- Drives a quadcopter's rotor from a small brushed motor, through one pair of gears.
- Datum: the motor's end face, on its shaft axis.
- Motor shaft: 1 mm, plain, 5 mm long. A boss 2.5 mm across stands 0.5 mm high round its root.
- Mating wheel: acetal, 53 teeth, module 0.3, 20° pressure angle, profile shift -0.3. Its axis is 9.15 mm away, and its teeth lie from 1.3 to 3.7 mm from the datum. The backlash is already cut into it.
- The motor is fitted with the pinion on, through a 5 mm hole.
- 1.0 mN m at 37,400 rpm; 3 mN m for 20 ms when the rotor is blocked.
- Runs dry, 0 to 40 °C, and should be quiet. 400,000 a year.

The axis distance settles the teeth: 2 x 9.15 / 0.3 = 61, less 53, leaves 8. So few teeth come out weak at the root, so I shift the profile by +0.3. That matches the wheel's -0.3, keeps the centres and thickens the roots.

The face is 3 mm wide, from 1.1 to 4.1 mm off the motor. It covers the wheel's 2.4 mm even if it is pressed on slightly high or low, and clears the motor's boss by 0.6 mm. The tips measure 3.2 mm and pass the 5 mm hole.

Blocked, the teeth carry 3 / 1.2 = 2.5 N, which nylon bears. It also runs quietly on acetal.

Only the press fit holds it. The bore is 0.95 mm, kept between 0.91 and 0.97 mm, so it is at least 0.03 mm tight on a shaft of full size. More would strain the 0.44 mm left under the tooth roots. Teeth and bore are moulded in the same half, so they stay concentric, and a ring gate fills them evenly.

The model, in build123d:

```python
"""Pinion. The motor's end face lies at z = -7.6, and its shaft points down, along -z."""

import math
from functools import cache
from build123d import *

DRAFT = 1
MODULE = 0.3
PINION_TEETH = 8
SHIFT = 0.3
MOTOR_SHAFT = 1
PINION_BOTTOM, PINION_WIDE, PINION_BORE = -11.7, 3, MOTOR_SHAFT - 0.05


def post(d, z0, z1, draft=DRAFT):
    """A round of diameter d at z0 that narrows toward z1 by the draft; a negative draft widens it."""
    r0, r1 = d / 2, d / 2 - abs(z1 - z0) * math.tan(math.radians(draft))
    with BuildPart() as part:
        with BuildSketch(Plane.XZ):
            Polygon((0, z0), (r0, z0), (r1, z1), (0, z1), align=None)
        revolve(axis=Axis.Z)
    return part.part


def toothed(teeth, shift, backlash, z):
    """An involute wheel of 20 degrees, with a tooth on +x."""
    pitch, pressure = MODULE * teeth / 2, math.radians(20)
    base, tip, root = pitch * math.cos(pressure), pitch + MODULE * (1 + shift), pitch - MODULE * (1.25 - shift)
    involute = lambda a: math.tan(a) - a
    at_pitch = (MODULE * (math.pi / 2 + 2 * shift * math.tan(pressure)) - backlash) / 2 / pitch
    half = lambda r: math.degrees(at_pitch + involute(pressure) - involute(math.acos(min(base / r, 1))))
    start, step, edges = max(base, root), 360 / teeth, []
    for k in range(teeth):
        spot = lambda r, s, ahead=0: Vector(r, 0, z).rotate(Axis.Z, (k + ahead) * step + s * half(r))
        for s in (-1, 1):
            edges.append(Edge.make_three_point_arc(spot(start, s), spot((start + tip) / 2, s), spot(tip, s)))
            if start > root:
                edges.append(Edge.make_line(spot(root, s), spot(start, s)))
        edges += [Edge.make_line(spot(tip, -1), spot(tip, 1)), Edge.make_line(spot(root, 1), spot(root, -1, 1))]
    return Face(Wire(edges))


@cache
def make_pinion():
    with BuildPart() as pinion:
        extrude(toothed(PINION_TEETH, SHIFT, 0, PINION_BOTTOM), amount=PINION_WIDE, dir=(0, 0, 1))
        add(post(PINION_BORE, PINION_BOTTOM, PINION_BOTTOM + PINION_WIDE, 0), mode=Mode.SUBTRACT)
    return pinion.part


result = make_pinion()
```
